Twelve thin copper cups, the moving electrodes of a vacuum capacitor, need a carrier that slides on a fixed alumina pin 11.97 mm across. Take the lowest cup's floor as datum. The floors, with 18 mm holes, stack to 4.8 mm, and a copper plate with an 18 mm bore follows up to 46.3 mm. A steel screw head, 13.94 mm across and 5 mm thick, is brazed in with its underside at 42.3 mm and must seal the vacuum inside. The pin reaches 41.3 mm when the carrier is lowest and 20.3 mm after it has risen 21 mm. At the lowest position a fixed copper part, 5 kV away in test, lies 10.7 mm below the datum. Loads are 112 N downwards from the air and 2 N m of twist. It slides dry, after brazing near 800 °C; 2,000 a year.

It slides on ceramic without grease in a vacuum, so I want a bearing metal with no zinc to evaporate in the furnace. Phosphor bronze fits. Outside, sliding bore and the seat of the screw's head are turned in one chucking, so the cups run true to the pin.

The bore is 12 mm, which gives 0.03 mm of play. The outside is 17.97 mm, a close fit in the cups and the plate. At the bottom a collar, 21 mm across and 2 mm thick, carries the stack against the downward load. It leaves 8.7 mm to the fixed copper part.

With the collar, 43.3 mm of bore runs on the pin at the lowest position and 22.3 mm at the highest.

At the top a 14 mm seat, 4 mm deep, takes the screw's head and leaves a 2 mm wall round it. The head stands 1 mm proud. A chamfer at the lower end of the bore leads the tube onto the pin.

The part in OpenSCAD (millimetres):

```openscad
// Guide tube. Slides on the pin; the moving cups and the support plate are stacked on its collar.

$fn = 96;

GUIDE_GAP = 0.03;  // on the diameter of each fit that centres the electrodes
EDGE = 0.3;  // broken edges
CAN_H = 65;
BASE_RIM = 3;
SHOULDER_H = 6;
RING_H = 4;
RING_SEAT = 0.5;
INSULATOR_H = 31;
FLANGE_H = 8.5;
ELECTRODES = 25;
ELECTRODE_BORE = 41;
STRIP = 0.4;
CUP_ROUND = 1.2;
GAP = 0.4;  // 5 kV gives 12.5 kV/mm, or 20 if play and roundness take 0.15
TIP_GAP = 1.2;
OVERLAP = 19;  // 101 pF a mm
STROKE = 21;
BOSS_D = 44;  // takes the base's terminal holes and centres the cups round it
BOSS_H = 10.5;
PIN_D = 12;
GUIDE_D = 18;
COLLAR_D = 21;
COLLAR_H = 2;
HEAD_D = 14;
HEAD_H = 5;
HEAD_SEAT = 4;
LEDGE_H = 2;
BEARING_DEPTH = 18;
SHOULDER_Z = BASE_RIM + CAN_H;
RING_Z = SHOULDER_Z + SHOULDER_H;
INSULATOR_Z = RING_Z + RING_H;
FLANGE_Z = INSULATOR_Z + INSULATOR_H + RING_H - RING_SEAT;
TOP_Z = FLANGE_Z + FLANGE_H;
BEARING_Z = TOP_Z - BEARING_DEPTH;
FIXED = [0 : 2 : ELECTRODES - 1];
BORES = [for (k = [0 : ELECTRODES - 1]) ELECTRODE_BORE + 2 * (STRIP + GAP) * k];
ON_BOSS = [for (k = FIXED) if (BORES[k] - 4 * CUP_ROUND <= BOSS_D) k];
MOVING_RIM_Z = BOSS_H + (len(ON_BOSS) - 1) * STRIP + TIP_GAP;  // above the floor of the innermost fixed cup
FIXED_RIM_Z = MOVING_RIM_Z + OVERLAP;
TUBE_Z = FIXED_RIM_Z + TIP_GAP;
LEAD_Z = BEARING_Z - LEDGE_H - STROKE - HEAD_H;
TUBE_H = LEAD_Z + HEAD_SEAT - TUBE_Z;

module tube() {
    guide_r = (GUIDE_D - GUIDE_GAP) / 2;
    rotate_extrude()
        polygon([
            // collar
            [PIN_D / 2 + EDGE, -COLLAR_H],
            [COLLAR_D / 2 - EDGE, -COLLAR_H],
            [COLLAR_D / 2, -COLLAR_H + EDGE],
            [COLLAR_D / 2, 0],
            // guide
            [guide_r, 0],
            [guide_r, TUBE_H - EDGE],
            [guide_r - EDGE, TUBE_H],
            // seat of the head
            [HEAD_D / 2, TUBE_H],
            [HEAD_D / 2, TUBE_H - HEAD_SEAT],
            // bore for the pin
            [PIN_D / 2, TUBE_H - HEAD_SEAT],
            [PIN_D / 2, -COLLAR_H + EDGE]
        ]);
}

tube();
```
